1. The earth in a school kit on day and night, turned with a finger; at least 50 mm across.
2. It turns on two steel pins, one at each pole, on an axis leaning 23.5° from upright. Each pin is 2 mm across with a blunt end tapering to 1.5 mm, and is pushed in by a child.
3. Measured from the globe's centre, each pin's end must come to rest at 14.7 mm. The pins must hold without glue and turn with the globe.
4. Everything must stay within 32 mm of the centre, to clear the frame.
5. A 10 N push straight down puts 9.2 N along the axis and 2 N across each pin.
6. At most 40 g, for postage, and balanced so that it stays where it is left.
7. 20,000 a year.

At 57 mm across, the ball stays 3.3 mm inside its room, seam included, and holds 97 cm³. Turned beech would weigh about 68 g, well over the limit. Self-skinning polyurethane foam is much lighter, comes out of the mould with a closed surface, and lets a pin be pushed in by hand.

The mould parts at the equator, where it leaves a seam 0.6 mm wide and 0.2 mm proud. A core pin in each half forms a pole hole on the axis, so the holes need no drilling.

Each hole is 1.6 mm wide, 0.4 mm less than the pin, so the foam grips. It is 13.8 mm deep: 28.5 - 13.8 = 14.7 mm, where the pin's end has to stop. The floor shares the load along the axis with the grip, and it centres the ball between its pivots. How firmly the foam holds is to be tested.

CAD program (FreeCAD, mm):

```python
"""Globe."""

import FreeCAD as App
import Part
from FreeCAD import Vector

PLY = 3
ARC_IN = 32.5
ARC_OUT = 42.5
ARC_MID = (ARC_IN + ARC_OUT) / 2
GLOBE_D = 57
SEAM_W, SEAM_H = 0.6, 0.2
HEAD_GAP = 0.7
PIN_L = 25
PIN_AT = ARC_MID + PLY / 2 + HEAD_GAP  # from the globe's centre to the underside of a head
POLE_D, POLE_DEPTH = 1.6, GLOBE_D / 2 - PIN_AT + PIN_L  # each pin seats on the floor of its hole

seam = Part.makeCylinder(GLOBE_D / 2 + SEAM_H, SEAM_W, Vector(0, 0, -SEAM_W / 2))
pole = Part.makeCylinder(
    POLE_D / 2, POLE_DEPTH, Vector(0, 0, GLOBE_D / 2), Vector(0, 0, -1)
)

globe = (
    Part.makeSphere(GLOBE_D / 2)
    .fuse(seam)
    .cut(pole)
    .cut(pole.mirror(Vector(0, 0, 0), Vector(0, 0, 1)))
)

result = globe
Part.show(result)
```
